In a robot's wrist, a belt outside drives a bevel gear inside, through this shaft. Distances run outward from the wrist centre, along the shaft, in mm.

- Bevel gear: bore 10 with a 3 wide keyway, from 14 to 34. Its position is set with a shim ring, 10 × 16, nominally 0.5 thick, behind it. An M4 set screw in its hub, at 29, bears on the key.
- Two ball bearings 12 × 28 × 8, at 36 to 44 and 66 to 74.
- Lip seal for a 12 shaft between them, at 58.5 to 65.5, holding in gear grease.
- Belt pulley: bore 8 with a 3 wide keyway, 14.5 long, from 76.5 outward.
- Both bearings, the seal and the pulley are fitted from the outer end. The seal slides on over a thin sleeve, which covers the edges that could cut its lip.
- Torque 0.7 N m peak, reversing, up to 4,600 rpm; belt pull 28 N.
- Nothing may shift along the shaft.
- One per arm, 400 arms a year.

Since bearings and pulley go on from the outer end, the shaft steps down that way: 12 mm for bearings and seal, then 8 mm for the pulley. A 15 mm collar, 1.5 mm wide, is the one fixed point. The first bearing seats on its outer side, and the gear's shim on its inner side. The gear's set screw, tightened on its key, keeps the gear from moving inward.

It is turned from C45. The 12 mm length is ground to 12.01 mm at both bearings, so that they grip. The same plain surface would not suit the seal: untreated C45 has about 200 HB, far short of the 45 HRC that a lip's track needs, and the first bearing would be pressed across that track and could score it. So the length between the bearings, from 45 to 65.5 mm, is induction-hardened to at least 45 HRC and then plunge-ground to 11.97 mm, and the bearing passes it freely. A circlip groove just outside the second bearing stops any shift.

Each keyed seat has a closed pocket for a 3 × 10 mm key. The pulley bears on the 12 mm shoulder, and an M3 thread in the end takes a screw and washer. The shaft ends 0.5 mm inside the pulley, so the washer clamps it. The weakest section is there: about 6.2 mm round with a 3 mm hole, at 16 MPa in shear.

The model, in build123d:

```python
"""Cross shaft. Its inner end, 14 from the wrist centre, is on z = 0, and z runs outward."""

import math
from collections import namedtuple
from build123d import *

PLAY = 0.04  # off the diameter of a spigot that slides home
K5 = 0.01  # on a journal that a bearing grips
LEAD = 0.5  # lead-in chamfers
MITRE_BACK = 34
MITRE_SHIM = (10, 16, 0.5)  # DIN 988, picked from 0.2 to 0.8 for the backlash that is felt at the cross shaft


def facing(way, x=0, y=0, z=0):
    """The plane through a point that looks along way."""
    normal = [(way[0] + "1" if axis == way[1] else 0) for axis in "XYZ"]
    return Plane((x, y, z), x_dir=(0, 1, 0) if way[1] == "X" else (1, 0, 0), z_dir=tuple(map(int, normal)))


def outline(hubs, inset=0):
    """A tangent outline, anticlockwise round hubs (x, y, radius, flank). flank is the radius of the arc to the next hub: 0 straight, negative hollow."""
    flanks = []
    for (x0, y0, r0, flank), (x1, y1, r1, _) in zip(hubs, hubs[1:] + hubs[:1]):
        a, b = Vector(x0, y0), Vector(x1, y1)
        span, along = (b - a).length, (b - a).normalized()
        out = Vector(along.Y, -along.X)
        if flank:
            run = (span ** 2 + (flank - r0) ** 2 - (flank - r1) ** 2) / (2 * span)
            centre = a + along * run - out * math.copysign(math.sqrt((flank - r0) ** 2 - run ** 2), flank * (flank - r0) * (flank - r1))
            n0, n1 = (a - centre) / (flank - r0), (b - centre) / (flank - r1)
        else:
            n0 = n1 = along * ((r0 - r1) / span) + out * math.sqrt(1 - ((r0 - r1) / span) ** 2)
        flanks.append((a + n0 * (r0 - inset), n0, b + n1 * (r1 - inset), n1, flank))
    edges = []
    for (start, n0, end, n1, flank), following in zip(flanks, flanks[1:] + flanks[:1]):
        edges.append(Edge.make_tangent_arc(start, (-n0.Y, n0.X), end) if flank else Edge.make_line(start, end))
        edges.append(Edge.make_tangent_arc(end, (-n1.Y, n1.X), following[0]))
    return Wire(edges)


def cornered(points):
    """The edges of an open line through points (x, y) or (x, y, corner radius)."""
    spots, edges = [Vector(*p[:2]) for p in points], []
    at = spots[0]
    for before, here, after, point in zip(spots, spots[1:], spots[2:], points[1:]):
        come, go = (here - before).normalized(), (after - here).normalized()
        back = point[2] * math.tan(math.radians(come.get_angle(go)) / 2) if len(point) > 2 else 0
        edges.append(Edge.make_line(at, here - come * back))
        if back:
            edges.append(Edge.make_tangent_arc(here - come * back, come, here + go * back))
        at = here + go * back
    return edges + [Edge.make_line(at, spots[-1])]


def swept(hubs, flank, plane=Plane.XZ):
    """A solid whose flank, points (inset, height[, corner radius]), runs round an outline."""
    faces = [Face(outline(hubs, inset)).moved(Pos(0, 0, height)) for inset, height in (flank[0], flank[-1])]
    for edge in outline(hubs).edges():
        ahead = edge % 0
        across = Plane(edge @ 0, x_dir=(-ahead.Y, ahead.X, 0), z_dir=ahead)
        for stroke in cornered(flank):
            if edge.geom_type == GeomType.LINE:
                faces.append(Face.extrude(across * stroke, edge @ 1 - edge @ 0))
            else:
                faces.append(Face.revolve(across * stroke, math.degrees(edge.length / edge.radius), Axis(edge.arc_center, (edge @ 0 - edge.arc_center).cross(ahead))))
    return plane * Solid(Shell(faces)).fix()


def prism(hubs, low, high, edge=0, plane=Plane.XZ, inset=0):
    """An outline made solid between two heights, with an edge radius at both ends."""
    if not edge:
        return swept(hubs, ((inset, low), (inset, high)), plane)
    return swept(hubs, ((inset + edge + 0.5, low), (inset, low, edge), (inset, high, edge), (inset + edge + 0.5, high)), plane)


def half_section(points):
    """The face to revolve about z, from points (radius, z[, corner radius])."""
    return Plane.XZ * Face(Wire(cornered((*points, points[0]))))


def turned(points, plane=Plane.XY):
    return plane * Solid.revolve(half_section(points), 360, Axis.Z)


PITCH = {3: 0.5, 4: 0.7, 5: 0.8, 6: 1, 8: 1.25, 10: 1.5, 12: 1.75, 16: 2}
TAP_DRILL = {3: 2.5, 4: 3.3, 5: 4.2, 6: 5, 8: 6.8, 10: 8.5, 12: 10.2, 16: 14}


class Site(namedtuple("Site", "way level points", defaults=(((0, 0),),))):
    """Places on a face that looks along way. Points are (y, z), (x, z) or (x, y)."""

    @property
    def planes(self):
        axis = "XYZ".index(self.way[1])
        return [facing(self.way, *p[:axis], self.level, *p[axis:]) for p in self.points]

    @property
    def plane(self):
        return self.planes[0]

    def raised(self, by):
        return self._replace(level=self.level + by * int(self.way[0] + "1"))

    def only(self, *which):
        return self._replace(points=tuple(self.points[k] for k in which))

    def without(self, *which):
        return self.only(*(k for k in range(len(self.points)) if k not in which))


class Tapped(namedtuple("Tapped", "site m depth through", defaults=(0,))):
    """Threads of that depth: blind, or drilled through a wall of the thickness given."""

    @property
    def drilled(self):
        return self.through + 3.6 * PITCH[self.m] if self.through else self.depth + 3 * PITCH[self.m]

    def tools(self):
        core = TAP_DRILL[self.m] / 2
        thread = self.depth + 2 * PITCH[self.m] * (self.depth == self.through)
        return [turned(((0, 0), (self.m / 2, 0), (self.m / 2, -thread), (core, -thread), (core, -self.drilled), (0, -self.drilled - 0.364 * core)), p) for p in self.site.planes]


def machine(*features):
    """Cuts features from the part that is being built."""
    add([tool for feature in features for tool in feature.tools()], mode=Mode.SUBTRACT)


class Round(namedtuple("Round", "outside bore grooves tip", defaults=((), (), (LEAD, LEAD)))):
    """Steps (diameter, up to z) outside and in the bore, and grooves (diameter, from z, width). Every outer corner is chamfered, the last one outside by tip (depth, length)."""

    @property
    def length(self):
        return self.outside[-1][1]

    def side(self, inner=False):
        """The points (radius, z) of the outside or of the bore, from z = 0 up."""
        steps, into = (self.bore, 1) if inner else (self.outside, -1)
        points, low = [], 0
        for k, (d, high) in enumerate(steps):
            bare = [not 0 <= n < len(steps) or into * (steps[n][0] - d) > 0 for n in (k - 1, k + 1)]
            points += [(d / 2 + into * LEAD, low), (d / 2, low + LEAD)] if bare[0] else [(d / 2, low)]
            depth, length = self.tip if high == self.length and not inner else (LEAD, LEAD)
            points += [(d / 2, high - length), (d / 2 + into * depth, high)] if bare[1] else [(d / 2, high)]
            low = high
        return points or [(0, 0), (0, self.length)]

    def turn(self):
        """Revolves the blank in the part that is being built."""
        revolve(half_section(self.side() + self.side(True)[::-1]), Axis.Z)
        for d, z, width in self.grooves:
            revolve(half_section(((d / 2, z), (d, z), (d, z + width), (d / 2, z + width))), Axis.Z, mode=Mode.SUBTRACT)


def key_seat(shaft, z, length):
    """A closed seat for a 3 mm key, toward +x."""
    with Locations(Plane.YZ.offset(shaft / 2 - KEY_DEPTH[3][0]) * Pos(0, z)):
        add(parallel_key(3, length), mode=Mode.SUBTRACT)


KEY_DEPTH = {3: (1.8, 1.4), 5: (3, 2.3), 6: (3.5, 2.8)}  # DIN 6885: in the shaft, in the hub
MITRE_FRONT = 14  # from the wrist centre to the inner end of the shaft
MITRE_SEAT = (10 - PLAY / 2, MITRE_BACK + MITRE_SHIM[2] - MITRE_FRONT)
SEAL_TRACK = (11.97, 31, 20.5)  # diameter, from z, width: induction-hardened to at least 45 HRC, then plunge-ground so that the first bearing passes freely
CROSS_SHAFT = Round((MITRE_SEAT, (15, 22), (12 + K5, 62.5), (8 - PLAY / 2, 76.5)), (), ((11.5, 60, 1.1), SEAL_TRACK))
CROSS_SHAFT_KEYS = ((10, 13, 10), (8, 68.5, 10))  # shaft, middle, length
CROSS_SHAFT_THREAD = Tapped(Site("+Z", CROSS_SHAFT.length), 3, 6)


def parallel_key(width, length):
    """DIN 6885 A, lying along y."""
    return prism(((0, (width - length) / 2, width / 2, 0), (0, (length - width) / 2, width / 2, 0)), 0, width, plane=Plane.XY)


with BuildPart() as shaft:
    CROSS_SHAFT.turn()
    for seat in CROSS_SHAFT_KEYS:
        key_seat(*seat)
    machine(CROSS_SHAFT_THREAD)

result = shaft.part
```
